- This piece joins the cover's rear edge to the top of the rear panel in a screened aluminium case.
- Datum: the inside top rear edge of the case, at mid width.
- The cover's underside lies on top. Its M3 screws come down 10 mm ahead of the datum, at 55 and 165 mm either side of the middle.
- The rear panel's inner face stands behind. Its M3 screws come in 12 mm below the datum, at the same four places across.
- Flanges of the side walls leave 408 mm between them.
- Both joints must conduct, and the screws are driven from outside with no access behind.
- Loads: screw clamping only. Room air, 10 to 40 °C.
- Yearly need: 200.

Two sheets meeting at a right angle, each screwed from outside, call for an angle with captive threads. I fold it from 2 mm 5052, the same metal as the case, so the sheets that touch are alike. The screws and clinch nuts are stainless steel, which does the aluminium no harm in dry room air. It is laser cut and bent once with a 2 mm inside radius; no tooling is needed for 200.

The length is 406 mm, which leaves 1 mm at each end between the side flanges. Both legs are 20 mm. The bend takes up the first 4 mm, so holes 10 and 12 mm from the corner lie in flat metal, with their centres 8 mm or more from the free edge. Each of the eight is 4.2 mm, for an M3 clinch nut. The metal is left bare, so that both joints conduct.

CAD program (FreeCAD, mm):

```python
"""Rear rail."""

import math

import FreeCAD as App
import Part
from FreeCAD import Vector

PANEL_T = 4
T = 2  # sheet, and its inside bend radius
BODY_W = 448
DEPTH = 420
ROW_X, ROW_REAR = (-165, -55, 55, 165), 410  # cover screws across
FLANGE = 20
INSET = 12
INNER_W = BODY_W - 2 * (FLANGE + 1)
CLINCH_HOLE = {3: 4.2, 4: 5.4, 5: 6.4}


def point(y, z):
    """Point of the profile, at the left end of the rail."""
    return Vector(-INNER_W / 2, y, z)


def bend(r):
    """Quarter turn from the top flange to the rear one."""
    c = -2 * T
    m = c + r * math.sqrt(0.5)
    return Part.Arc(point(c, c + r), point(m, m), point(c + r, c)).toShape()


profile = Part.Wire([
    Part.makeLine(point(-FLANGE, 0), point(-2 * T, 0)),
    bend(2 * T),
    Part.makeLine(point(0, -2 * T), point(0, -FLANGE)),
    Part.makeLine(point(0, -FLANGE), point(-T, -FLANGE)),
    Part.makeLine(point(-T, -FLANGE), point(-T, -2 * T)),
    bend(T),
    Part.makeLine(point(-2 * T, -T), point(-FLANGE, -T)),
    Part.makeLine(point(-FLANGE, -T), point(-FLANGE, 0)),
])
rail = Part.Face(profile).extrude(Vector(INNER_W, 0, 0))

holes = []
for x in ROW_X:
    holes += [
        Part.makeCylinder(CLINCH_HOLE[3] / 2, PANEL_T, Vector(x, ROW_REAR - DEPTH, 0), Vector(0, 0, -1)),
        Part.makeCylinder(CLINCH_HOLE[3] / 2, PANEL_T, Vector(x, 0, -INSET), Vector(0, -1, 0)),
    ]

result = rail.cut(holes)
Part.show(result)
```
